- First gear of a servo gearhead: it takes the motor's torque into three planets.
- Datum: the front face of the motor shaft, which has a 5.00 mm hole, 13.5 mm deep.
- Planets: 48 teeth, module 0.5, 20° pressure angle, profile shift −0.4. Their centres lie 15 mm from the axis, and they stand from 1.5 to 9.5 mm ahead of the datum.
- The planets run in a fixed ring of 108 teeth, and the stage must reduce 10:1.
- A fixed washer with a 10 mm bore surrounds the gear just behind the planets. The next rotating part begins at 10.1 mm.
- Torque is 1.27 N m, and 2.5 N m in bursts, at up to 4,000 rpm in grease.
- Make 1,500 a year.

A ratio of 10 with a 108-tooth ring means 12 teeth. So few would be undercut, so they are shifted by +0.4, which matches the planets and keeps the 15 mm centre distance. The tips come to 7.4 mm and pass through the washer.

In a burst each planet takes 2.5 / (3 × 0.003) = 280 N. The flanks then see 473 × √(280 / (8 × 6) × 1.25) = 1,280 MPa. That calls for 16MnCr5, case-hardened to 60 HRC.

Gear and shank are one piece. The 5.02 mm shank is ground and pressed 12 mm deep into the shaft; at 2.5 N m it sees about 100 MPa in torsion. The tooth roots lie at 5.15 mm, just above the shank, so the hob runs out over it without cutting in.

The teeth are 9.6 mm long, ending 0.5 mm short of the next part.

The model, in FreeCAD:

```python
"""Input sun. z runs along the axis toward the planets; the datum, the motor shaft's front face, lies at z = 91.7."""

import math
import FreeCAD as App
import Part
from FreeCAD import Vector

EDGE = 0.3  # broken edges
LEAD = 0.5  # lead-in chamfers
PRESS = 0.02  # interference of a pressed pin, cup, key or plug
SHAFT_NOSE_Z = 91.7


class Stage:
    """A planetary stage: its module, its sun's tooth count, the planets' width, and what comes off each tooth for backlash."""

    def __init__(self, module, sun, width, backlash):
        self.module = module
        self.sun = sun
        self.width = width
        self.backlash = backlash

    sun_d = property(lambda s: s.module * (s.sun + 2 + 2 * SHIFT))


INPUT = Stage(module=0.5, sun=12, width=8, backlash=0.025)
PRESSURE_ANGLE = 20
SHIFT = 0.4
SUN_SHANK_D, SUN_SHANK_L = 5, 12
FLOAT = 0.1  # end play beside each planet
GEAR_WALL = 92
WASHER_T = 1
INPUT_RING_Z = GEAR_WALL + FLOAT + WASHER_T
INPUT_PLANET_Z = INPUT_RING_Z + FLOAT
AXIS = Vector(0, 0, 1)


def rotated(point, angle):
    c, s = math.cos(math.radians(angle)), math.sin(math.radians(angle))
    return Vector(point[0] * c - point[1] * s, point[0] * s + point[1] * c, 0)


def turned(rows):
    """A solid of revolution from rows of (diameter, z)."""
    points = [Vector(d / 2, 0, z) for d, z in rows]
    profile = Part.Face(Part.makePolygon(points + points[:1]))
    return profile.revolve(Vector(0, 0, 0), AXIS, 360)


def involute_outline(module, teeth, shift, tip_d, root_d, thin):
    """A spur gear's outline with a tooth on +x; thin comes off each tooth at the pitch circle."""
    alpha, pitch_r = math.radians(PRESSURE_ANGLE), module * teeth / 2
    base_r, involute = pitch_r * math.cos(alpha), lambda a: math.tan(a) - a
    at_base = (module * (math.pi / 2 + 2 * shift * math.tan(alpha)) - thin) / (2 * pitch_r) + involute(alpha)
    start_r = max(base_r, root_d / 2)
    radii = [start_r + (tip_d / 2 - start_r) * t for t in (0, 0.1, 0.35, 0.65, 1)]
    flank = [(r, math.degrees(at_base - involute(math.acos(min(1, base_r / r))))) for r in radii]
    foot, step = flank[0][1], 360 / teeth
    sides = []
    for side in (-1, 1):
        edges = []
        if start_r > root_d / 2:
            ends = [rotated((r, 0), side * foot) for r in (root_d / 2, start_r)]
            edges.append(Part.LineSegment(*ends).toShape())
        curve = Part.BSplineCurve()
        curve.interpolate([rotated((r, 0), side * a) for r, a in flank])
        edges.append(curve.toShape())
        sides.append(edges)
    tip = Part.Arc(*[rotated((tip_d / 2, 0), a) for a in (-flank[-1][1], 0, flank[-1][1])]).toShape()
    root = Part.Arc(*[rotated((root_d / 2, 0), a) for a in (foot, step / 2, step - foot)]).toShape()
    tooth = sides[0] + [tip] + sides[1][::-1] + [root]
    rim = Part.Wire([edge.rotated(Vector(0, 0, 0), AXIS, k * step) for k in range(teeth) for edge in tooth])
    return Part.Face(rim)


SHANK_D, SHANK_END = SUN_SHANK_D + PRESS, SHAFT_NOSE_Z - SUN_SHANK_L
INPUT_SUN_END = INPUT_PLANET_Z + INPUT.width + FLOAT
INPUT_SUN = [(SHANK_D - 2 * EDGE, SHANK_END), (SHANK_D, SHANK_END + 1), (SHANK_D, SHAFT_NOSE_Z),
             (INPUT.sun_d, SHAFT_NOSE_Z), (INPUT.sun_d, INPUT_SUN_END - LEAD), (INPUT.sun_d - 2 * LEAD, INPUT_SUN_END)]


def gear(blank, teeth, tip_d, start, end):
    """A turned blank, less the gaps between its teeth."""
    gaps = Part.makeCylinder(tip_d / 2 + 1, end - start, Vector(0, 0, start))
    gaps = gaps.cut(teeth.translated(Vector(0, 0, start)).extrude(Vector(0, 0, end - start)))
    return blank.cut(gaps).removeSplitter()


stage = INPUT
rows = INPUT_SUN
start = SHAFT_NOSE_Z

teeth = involute_outline(stage.module, stage.sun, SHIFT, stage.sun_d + FLOAT, stage.sun_d - 4.5 * stage.module, stage.backlash)

# half a tooth's turn puts the blank's seam in a gap
blank = turned([(0, rows[0][1]), *rows, (0, rows[-1][1])]).rotated(Vector(0, 0, 0), AXIS, 180 / stage.sun)

result = gear(blank, teeth, stage.sun_d, start, rows[-1][1])
Part.show(result)
```
